- Fixes a magnetic angle ring to the end of a robot joint's cable tube, and leads the cables on to the rear cover.
- Datum: the tube's end; rearward plus.
- Tube: 15 mm outside, 12 mm bore, with a flat 0.4 mm deep centred at -2.5 mm that sets the angle. A 0.5 mm shim lies on its end.
- Ring: 19 x 34 x 1 mm, back at +1 mm, tracks facing forward.
- Sensor board, fixed: bore 20.4 mm, -3 to -1.4 mm, with a slot 6 mm wide for a key.
- Drive board, fixed: bore 16.5 mm, +4.6 to +6.2 mm. From 11 mm off the axis outward, the power sockets' live legs reach forward to +3.2 mm.
- Rear cover, fixed: a recess of 16 mm diameter, its end at +11.1 mm.
- Ahead of the sensor board's bore, another turning part, itself bored 19.5 mm, reaches up to -6.2 mm.
- It turns slowly, up to 30 rpm, and carries no load but the cables' rubbing. 1,500 a year.

With hardly any load, the work here is to hold the ring true and leave no edge for the cables. The carrier is turned from aluminium 6061; socket and ring seat are cut in one chucking, so that they share one axis.

A 15 mm socket slides 6 mm over the tube, down to the shim. The hub round it is 18.95 mm outside: it fits the ring's bore and clears the sensor board by 0.7 mm. The ring is bonded under a plate 34 mm wide and 1 mm thick.

One M2 set screw through the hub's 2 mm wall presses on the tube's flat and fixes the angle. It lies level with the sensor board, so the key comes in through the board's slot.

Rearward the piece narrows to a nozzle of 14.5 mm, which passes the drive board with 1 mm a side. It ends 0.6 mm short of the recess's end. The 12 mm bore runs on from the tube to a rounded mouth.

The part in CadQuery (millimetres):

```python
"""Output ring carrier.

z = 0 is the hub's front end, 6 mm ahead of the tube's end, and z runs rearward.
The heights named _Z and _TOP count from the joint's output face.
"""

import cadquery as cq

FLANGE_H = 7
SPLINE_H = 4
NECK_H = 7
RING_H = 7.5  # each half of the output bearing's outer ring
BRIM_H = 3
MOTOR_H = 21.5
BRAKE_H = 24.5
SEAM = 0.2
BORE = 12
SPLINE_Z = FLANGE_H
NECK_Z = SPLINE_Z + SPLINE_H
RING_Z = NECK_Z + NECK_H
SPLIT_Z = RING_Z + RING_H
BRIM_Z = SPLIT_Z + RING_H
MOTOR_Z = BRIM_Z + BRIM_H
BRAKE_Z = MOTOR_Z + MOTOR_H
COVER_Z = BRAKE_Z + BRAKE_H
EDGE = 0.3  # broken edges and lead-ins
GLUE_PLAY = 0.05
TUBE_D = 15
TUBE_TOP = 92.5
FLAT_Z = 90
DECK_H = 1.5
DECK_Z = COVER_Z + DECK_H
SHIELD_T = 1
OUTPUT_RING = (19, 34)
RING_T = 1
ENCODER_GAP = 1.4  # from the ring to the sensor board: the chip's height and 0.5 of air
SHIM_T = 0.5
OUTPUT_CARRIER_T, OUTPUT_HUB_H = 1, 7
NOZZLE_D, NOZZLE_TOP = 14.5, 103
BOARD_T = 1.6
LOWER_STANDOFF = 5
ENCODER_BOARD_Z = DECK_Z + SHIELD_T + LOWER_STANDOFF
OUTPUT_RING_Z = ENCODER_BOARD_Z + BOARD_T + ENCODER_GAP + RING_T
OUTPUT_CARRIER_Z = OUTPUT_RING_Z - OUTPUT_HUB_H

OUTPUT_CARRIER_H = NOZZLE_TOP - OUTPUT_CARRIER_Z
OUTPUT_HUB_D = OUTPUT_RING[0] - GLUE_PLAY
TUBE_SOCKET = TUBE_TOP + SHIM_T - OUTPUT_CARRIER_Z

hub = cq.Workplane("XY").circle(OUTPUT_HUB_D / 2).extrude(OUTPUT_HUB_H).faces("<Z").edges().chamfer(EDGE)
flange = (
    cq.Workplane("XY", origin=(0, 0, OUTPUT_HUB_H))
    .circle(OUTPUT_RING[1] / 2)
    .extrude(OUTPUT_CARRIER_T)
    .edges("<Z or >Z")
    .chamfer(SEAM)
)
nozzle = cq.Workplane("XY").circle(NOZZLE_D / 2).extrude(OUTPUT_CARRIER_H).faces(">Z").edges().chamfer(EDGE)

carrier = (
    hub.union(flange)
    .union(nozzle)
    .cut(cq.Workplane("XY").circle(BORE / 2).extrude(OUTPUT_CARRIER_H))
    .cut(cq.Workplane("XY").circle(TUBE_D / 2).extrude(TUBE_SOCKET))
)

# the bore's and the socket's edges
carrier = carrier.edges(cq.selectors.RadiusNthSelector(0)).edges("<Z").chamfer(EDGE)
carrier = carrier.faces("<Z").edges(cq.selectors.RadiusNthSelector(0)).chamfer(EDGE)
carrier = carrier.faces(">Z").edges(cq.selectors.RadiusNthSelector(0)).fillet(0.6)

# the radial hole, on the -y side
carrier = carrier.cut(
    cq.Workplane("XZ", origin=(0, 0, FLAT_Z - OUTPUT_CARRIER_Z)).circle(2 / 2).extrude(OUTPUT_HUB_D / 2)
)

result = carrier
```
